A loaded cable arm has to slide on a steel support below it, and this is the shoe it slides on. Two per arm, 200,000 a year, the same part for both links.

Datum is the elbow pin's axis, with z = 0 the underside of the elbow. The support's top is at z = -2.4. The pin is 4 mm; its head is 7 mm across and 0.8 high, and holds 0.8 mm of your thickness.

The link runs straight away from the pin for about 40 mm. Its lower flange is 7 mm wide, from 6 mm on one side of the pin's centre line to 1 mm on the other, with its underside at z = 1.4. Your part must stay in line with it. Over the first 12 mm from the pin, a hinge lug widens the flange on the 1 mm side, up to 5.5 mm from the centre line.

The shoe carries up to 20 N. It comes onto the support from the side and crosses a 1.2 mm step, both ways. It runs dry, in air at 60 °C, and must be V-0.

Dry sliding on zinc-coated steel suits nylon, so the runner is moulded in PA6 V-0. All its features open up or down, and two plain mould halves are enough.

The skid is 56 × 16 mm and 2.4 mm thick, which fills the distance from elbow to support. A bevel runs all round its underside, 3.5 mm wide and 1.9 high. That is more than the 1.2 mm step, so the shoe climbs it from any direction.

The pin's eye has a recess 1.6 mm deep from below. It leaves the 0.8 mm to be held, and keeps the pin's head 0.8 mm above the sliding face.

A saddle in the middle rises 1.4 mm to the link's flange. Two low walls then cup the flange with 0.1 mm clear at each side, and stop the shoe turning on its pin. There is an eye at each end, 40 mm apart, so the same part hangs from either one and serves both links.

CAD program (CadQuery, mm):

```python
"""Runner. It hangs on the elbow pin by either eye, and its saddle cups the link's flange. The bevel climbs the support's edge and steps.
The origin is midway between the eyes, 20 mm from the elbow pin's axis; z = 0 is the underside of the elbow."""

from math import atan2, degrees
import cadquery as cq

SHEET = 1.2
PLAY = 0.2
PIN_D, PIN_HEAD = 4, (7, 0.8, 0.8, 0.4)  # a head: across, high, and width and height of its bevel
PIVOT_HOLE = PIN_D + PLAY
LINK_H = 32
LINK_FLANGE = 7
PIN_BACK = 6  # from the web's outer face to a hinge pin
FORK_H = LINK_H + 2 * (SHEET + PLAY)
BRACKET_T = 1.6
BRACKET_H = LINK_H + 2 * (BRACKET_T + PLAY)
RIDE, BEVEL = 2.4, (3.5, 1.9)  # from the bar up to the elbow; width and height of the bevel
RUNNER_L, RUNNER_W, SADDLE_L, SADDLE_WALL, SADDLE_H = 40, 16, (24, 8), 1.4, 4.2

sides = (-PIN_BACK - PLAY / 2, LINK_FLANGE - PIN_BACK + PLAY / 2)
runner = (
    cq.Workplane("XY")
    .slot2D(RUNNER_L + RUNNER_W, RUNNER_W)
    .extrude(BEVEL[1] - RIDE)
    .faces("<Z")
    .workplane()
    .slot2D(RUNNER_L + RUNNER_W, RUNNER_W)
    .extrude(BEVEL[1], taper=degrees(atan2(*BEVEL)))
)
saddle = (
    cq.Workplane("XY", origin=(0, sum(sides) / 2, 0))
    .rect(SADDLE_L[0], LINK_FLANGE + PLAY)
    .rect(SADDLE_L[0] - 2 * SADDLE_WALL, LINK_FLANGE + PLAY - 2 * SADDLE_WALL)
    .extrude((FORK_H - LINK_H) / 2)
)
runner = runner.union(saddle)
for length, y, out in zip(SADDLE_L, sides, (-1, 1)):
    wall = (
        cq.Workplane("XY", origin=(0, y + out * SADDLE_WALL / 2, 0))
        .rect(length, SADDLE_WALL)
        .extrude(SADDLE_H)
    )
    runner = runner.union(wall)

result = (
    runner.faces("<Z")
    .workplane(origin=(0, 0, -RIDE))
    .rarray(RUNNER_L, 1, 2, 1)
    .cboreHole(PIVOT_HOLE, PIN_HEAD[0] + 2 * PLAY, RIDE + FORK_H - BRACKET_H)
)
```
